When a cabinet door is fully open, a slotted flat stay pulls against a fixed pin in the cabinet's floor. Design that pin. Heights in mm are from the floor pan's top face.
- The pan is steel sheet, 2 thick, with a 6.6 hole for the pin; both sides can be reached.
- The stay is 2 thick, and its underside slides 2.2 above the pan. Its slot is 6.4 wide.
- The stay must not ride off the pin when it is lifted by a few millimetres.
- Load: a hand pushing the open door with 50 N at its edge, 469 from the hinge, pulls the stay with 440 N on a lever of 53. The force is level and acts 3.2 above the pan.
- Oil or water may drip on it.
- Two per cabinet, 80 a year.

Thin sheet can't hold a bare pin upright against a sideways pull, so the pin has a collar. A nut under the pan draws the collar down onto the sheet, and this broad seat takes the bending instead of the thread: 440 N × 3.2 mm = 1.4 N·m.

The collar is a hexagon of 13 mm across flats, so a spanner holds it while the nut is tightened. It is 2 mm thick, and the stay slides 0.2 mm above it.

The pin itself is 6 mm thick, with 0.4 mm of play in the slot. Above the collar the lever is only 1.2 mm, so bending is 440 × 1.2 / 21.2 = 25 MPa. It ends 8 mm above the pan, 3.8 mm over the stay, which therefore can't easily jump off.

Below, an M6 end 11 mm long passes the pan and leaves 9 mm for a lock nut. Everything is turned from 13 mm hexagon bar in 304 stainless steel, which needs no coating that the stay would rub away.

The model, in build123d:

```python
"""Stay pin. Its collar is drawn down onto the floor pan, and takes the bending."""

from build123d import *

PITCH = {3: 0.5, 4: 0.7, 5: 0.8, 6: 1, 8: 1.25, 10: 1.5, 12: 1.75}
G18, G14, G38 = 9.73, 13.16, 16.66  # ISO 228 pipe threads
PIPE_PITCH = {G18: 0.907, G14: 1.337, G38: 1.337}
STAY_PIN_D = 6
STAY_FLATS = 13


def raised(sketch, z0, z1, on=None, mode=Mode.ADD):
    """Extrudes a sketch from z0 to z1 of a place."""
    plane = Plane(on or Location()).offset(z0)
    extrude(plane * sketch, amount=z1 - z0, dir=plane.z_dir, mode=mode)


def hexagon(flats, z0, z1, on=None, mode=Mode.ADD):
    with BuildSketch() as s:
        RegularPolygon(flats / 2, 6, major_radius=False)
    raised(s.sketch, z0, z1, on, mode)


def outline(points):
    """A polygon; a third number rounds that corner."""
    with BuildSketch() as s:
        Polygon(*[p[:2] for p in points], align=None)
        for p in points:
            if len(p) > 2:
                fillet(s.vertices().sort_by_distance((*p[:2], 0))[0], p[2])
    return s.sketch


def turned(profile, on=None, mode=Mode.ADD):
    """Revolves a profile of (radius, z) about the z of a place."""
    on = on or Location()
    revolve(on * (Plane.XZ * outline(profile)), Axis(on), mode=mode)


def disc(d, z0, z1, edge=0.5, bore=0, on=None):
    """A turned round with both outer edges chamfered."""
    turned([(bore / 2, z0), (d / 2 - edge, z0), (d / 2, z0 + edge), (d / 2, z1 - edge), (d / 2 - edge, z1), (bore / 2, z1)], on)


def pitch_of(d, pitch=None):
    return pitch or PIPE_PITCH.get(d) or PITCH[d]


def stud(d, length, pitch=None, on=None):
    """A thread from a shoulder on z = 0 toward -z, with a chamfer and a DIN 76 relief."""
    pitch = pitch_of(d, pitch)
    cut, relief = round(0.75 * pitch, 1), round(4 * pitch) / 2
    turned([(0, -length), (d / 2 - cut, -length), (d / 2, cut - length), (d / 2, -relief), (d / 2 - cut, -relief), (d / 2 - cut, 0), (0, 0)], on)


with BuildPart() as p:
    hexagon(STAY_FLATS, 0, 2)
    disc(STAY_PIN_D, 0, 8)
    stud(6, 11)

result = p.part
```
